Between the waist drive of a humanoid robot and its torso we need a connecting piece, one a robot, 2,000 a year.

The datum is the drive's output flange, which faces up. It has a 14 mm pilot, 2.5 mm high. On a 36 mm circle stand four 5 mm dowels, 4.3 mm high and 90 degrees apart, with two M4 threads in each space between, 30 degrees apart. At the top the torso's frame closes round a 90 mm diameter, from 32 to 53 mm above the flange.

The drive turns the torso with 88 N m. When the robot bends forward, the upper body adds a moment of about 50 N m. A 5.5 mm cable comes up through the pilot, and the screws must be reached from above.

Everything here is round about one axis, so it is turned from 6061-T6 bar, drilled and reamed, and anodised black. A casting would need a die for one piece a robot, and draft on the very diameter that the frame grips.

The foot is a 5 mm floor, 70 mm across. The dowels carry the torque: 88 / (4 x 0.018) = 1.2 kN each, or 57 MPa on 5 x 4.3 mm. Their holes are 5.02 mm, and eight 4.5 mm holes take the M4 screws.

From there a cone widens to 90 mm at 28 mm height, and a straight collar runs on to 48, so the frame grips 16 mm of it. The wall is about 3 mm throughout. Bending gives only 50,000 / (π x 35² x 3) = 4 MPa; the wall is there to stay round in the clamp. The open inside leaves room for the cable and a straight way for the hex key.

CAD program (FreeCAD, mm):

```python
"""Waist cone."""

import math
import FreeCAD as App
import Part
from FreeCAD import Vector

CLEAR = {2: 2.4, 2.5: 2.9, 2.9: 3.2, 3: 3.4, 4: 4.5}
LEAD_IN = 0.3
TIGHT = 0.02


def polar(r, angle, z=0):
    return Vector(r * math.cos(math.radians(angle)), r * math.sin(math.radians(angle)), z)


def around(count, first=0):
    return [first + k * 360 / count for k in range(count)]


def half_section(profile):
    """A face in the XZ plane from (radius, z) corners."""
    corners = [Vector(r, 0, z) for r, z in profile]
    return Part.Face(Part.makePolygon(corners + corners[:1]))


SPIGOT = (14, 2.5)  # the pilot on each output flange
MODULE, SUN, PLANET, PLANETS, PIN = 0.9, 25, 15, 4, 5
FLANGE_SCREW = 4
HUB_WALL = 5

# patterns
pin_circle = MODULE * (SUN + PLANET) / 2
pins = [polar(pin_circle, a) for a in around(PLANETS, 180)]
bolts = [polar(pin_circle, a) for k, a in enumerate(around(3 * PLANETS, 180)) if k % 3]


def hub_cuts():
    """The face that is bolted to a flange: dowel holes and screw holes."""
    through = HUB_WALL + 2
    return [
        *(Part.makeCylinder((PIN + TIGHT) / 2, through, p) for p in pins),
        *(Part.makeCylinder(CLEAR[FLANGE_SCREW] / 2, through, p) for p in bolts),
    ]


WAIST_CONE = (70, 90, 28, 48)  # across at the flange and at the top; where the cone ends; its height


def waist_profile():
    small, large, cone, high = WAIST_CONE
    r, e = SPIGOT[0] / 2, LEAD_IN
    inside = [(large / 2 - 3, high), (large / 2 - 3, cone + 0.6), (small / 2 - 1.4, HUB_WALL), (r, HUB_WALL), (r, e), (r + e, 0)]
    outside = [(small / 2, 0), (large / 2, cone), (large / 2, high - 0.5), (large / 2 - 0.5, high)]
    return inside + outside


cone = half_section(waist_profile()).revolve(Vector(0, 0, 0), Vector(0, 0, 1), 360)
cone = cone.cut(hub_cuts())

result = cone
Part.show(result)
```
